- Purpose: carries the guide rail for the free end of a scanning beam, across a lane in which trays travel.
- Datum: the cabinet's front left corner on the floor; y rearward, z up; mm. The part is centred on one x plane.
- Base plate: top at z 850, with 9 mm holes for M8 from below at y 122, 395 and 588. 5 mm dowels stand 8 high at y 143 and 565; their distance can be 0.2 out.
- Guide rail: 20 wide, 360 long, centred on y 420, underside at z 1,110; M5 screws at 30, 90 and 150 either side of its middle.
- Lane: from y 170 to 350, up to z 969, and it must stay open.
- Load: 200 N down, anywhere from y 295 to 545, and 30 N sideways. The rail may sink by 0.005 at most.
- 60 a year.

The rail needs a straight, stiff edge 260 mm above the base, with a tunnel under it. One plate on edge does that without joints: 6061 tooling plate, 25 mm thick, routed to shape.

The lane's opening is 210 mm wide and 150 high, which leaves 15 mm beside the lane and 31 above it. Over most of it stands 110 mm of metal; toward the front the top slopes, down to 62 mm at the opening's edge. At full height the second moment is 25 x 110³ / 12 = 2.8 million mm⁴, so 200 N at mid-span bend it by less than 0.001 mm. A second opening behind the lane saves 1.6 kg and still leaves 70 mm above.

Three feet take M8 screws from below. The thickness gives the 20 mm rail a full seat and leaves 8.5 mm of metal on each side of an M8.

The dowels are 422 mm apart. The first sits in a reamed hole, the second in a slot 7 mm long, so an error in their distance can't force the bridge out of line. The part is anodised with the reamed hole and the slot plugged: a film of 10 µm would take 0.01 mm off the 5.02 mm hole, and an m6 dowel can measure 5.012.

CAD program (CadQuery, mm):

```python
"""Outrigger bridge."""

import math
import cadquery as cq

LANE_Y = 260
PIN_FIT = 5.02
PIN_SLOT_WIDTH, PIN_SLOT_LENGTH = 5.04, 7  # for the second of two dowels that lie far apart; the width is held within 0.02 and left uncoated
BASE_Z = (820, 850)
CARRIAGE_HALF = 28
Y_AXIS_Z, HEAD_OFFSET = 1112, 80
OUTRIGGER_X = 325
OUTRIGGER_HIGH = 30
BRIDGE_THICK = 25
PITCH = {5: 0.8, 8: 1.25}


def thread_depth(d, length, grip):
    return math.ceil(length - grip + 1.6 * PITCH[d])


def tap(z, ys, way, d, length, grip):
    """Blind tapped holes from height z, up (way 1) or down (way -1), with the core drilled on."""
    depth, pitch = thread_depth(d, length, grip), PITCH[d]
    core = round(d - pitch + 0.01, 1)
    core_depth = depth + math.ceil(2 * pitch + 0.5)
    places = cq.Workplane("XY", origin=(OUTRIGGER_X, 0, z)).pushPoints([(0, y) for y in ys])
    return places.circle(d / 2).extrude(way * depth).union(places.circle(core / 2).extrude(way * core_depth))


BRIDGE_BOLTS = (122, 395, 588)
BRIDGE_PINS = (143, 565)
OUTRIGGER_RAIL_BOLTS = [LANE_Y + 2 * HEAD_OFFSET + y for y in (-150, -90, -30, 30, 90, 150)]

low, top = BASE_Z[1], Y_AXIS_Z + CARRIAGE_HALF - OUTRIGGER_HIGH

bridge = (
    cq.Workplane("YZ", origin=(OUTRIGGER_X - BRIDGE_THICK / 2, 0, 0))
    .polyline([
        (105, low), (LANE_Y - 105, low), (LANE_Y - 105, 1000), (LANE_Y + 105, 1000), (LANE_Y + 105, low),
        (425, low), (425, 1040), (550, 1040), (550, low),
        (610, low), (610, top), (230, top), (105, 1030),
    ])
    .close()
    .extrude(BRIDGE_THICK)
)

# upper corners of the two openings
bridge = (
    bridge.edges("|X")
    .edges(cq.selectors.BoxSelector((OUTRIGGER_X - 20, 150, 990), (OUTRIGGER_X + 20, 560, 1050)))
    .fillet(20)
)

bridge = bridge.cut(tap(low, BRIDGE_BOLTS, 1, d=8, length=35, grip=21))
bridge = bridge.cut(tap(top, OUTRIGGER_RAIL_BOLTS, -1, d=5, length=20, grip=9))

# The first dowel sits in a reamed hole. The second sits in a slot that points at the first, and takes up the error in their distance.
first, second = BRIDGE_PINS
bridge = bridge.cut(
    cq.Workplane("XY", origin=(OUTRIGGER_X, first, low)).circle(PIN_FIT / 2).extrude(9)
)
bridge = bridge.cut(
    cq.Workplane("XY", origin=(OUTRIGGER_X, second, low)).slot2D(PIN_SLOT_LENGTH, PIN_SLOT_WIDTH, 90).extrude(9)
)

result = bridge
```
